- Joins the two side frames of a tracked chassis and carries half its payload. One sits at the front, one at the rear; both are the same piece.
- Datum: the beam's middle. The side frames' inner faces are 299 mm out on each side, and the tracks' middles 345 mm.
- Payload brackets: one level M10 bolt each, pointing fore and aft, 240 mm out on each side.
- At the rear it lies on two flat-topped stubs, 40 mm wide, from 90 to 299 mm out. Motors pass 47 mm above those tops.
- A tray there needs a flat seat 26 mm deep on top.
- Load: 75 kg, at worst in mid-span, tripled for bumps: 2.2 kN.
- Outdoors, in mud. 200 a year.

A closed box suits a beam that is bent by the payload and twisted by rough ground. I take S355 tube, 40 x 40 x 3, sawn to 598 mm so that it fills the gap between the frames.

With the ground pushing at the tracks' middles, the moment is 2,207 x 690 / 4 = 381 N m. The section has about 4.5 cm³ left at its weakest place, so it sees about 85 MPa.

At the rear, 40 mm of height leaves 7 mm under the motors. The 5 mm corners leave a 30 mm flat for the tray's 26 mm seat.

The bracket bolts get 11 mm holes through both upright walls at mid-height, where vertical bending stresses the steel least. They also let water in, so a 5 mm hole in the bottom wall drains the tube.

The part in CadQuery (millimetres):

```python
"""Cross beam."""

import cadquery as cq

GAUGE = 690  # between the tracks' middles
CLEAR = {3: 3.4, 5: 5.5, 6: 6.6, 8: 9, 10: 11, 12: 13, 16: 17.5}
BEAM, TUBE_WALL, TUBE_R = 40, 3, 5
SIDE_W = 80  # side tube 80 x 40
PLATE = 6
CHEEK_OUT = SIDE_W / 2 + PLATE
BEAM_L = GAUGE - 2 * CHEEK_OUT
DRAIN = 5
LOAD_X, LOAD_BOLT = 240, 10  # the payload's brackets are bolted through both cross beams here


def tube(width, length):
    outer = cq.Workplane("XY").box(length, width, BEAM).edges("|X").fillet(TUBE_R)
    inner = (
        cq.Workplane("XY")
        .box(length, width - 2 * TUBE_WALL, BEAM - 2 * TUBE_WALL)
        .edges("|X")
        .fillet(TUBE_R - TUBE_WALL)
    )
    return outer.cut(inner)


blank = tube(BEAM, BEAM_L)
drain = cq.Workplane("XY").circle(DRAIN / 2).extrude(-BEAM)
bolts = (
    cq.Workplane("XZ")
    .pushPoints([(-LOAD_X, 0), (LOAD_X, 0)])
    .circle(CLEAR[LOAD_BOLT] / 2)
    .extrude(BEAM, both=True)
)

result = blank.cut(drain).cut(bolts)
```
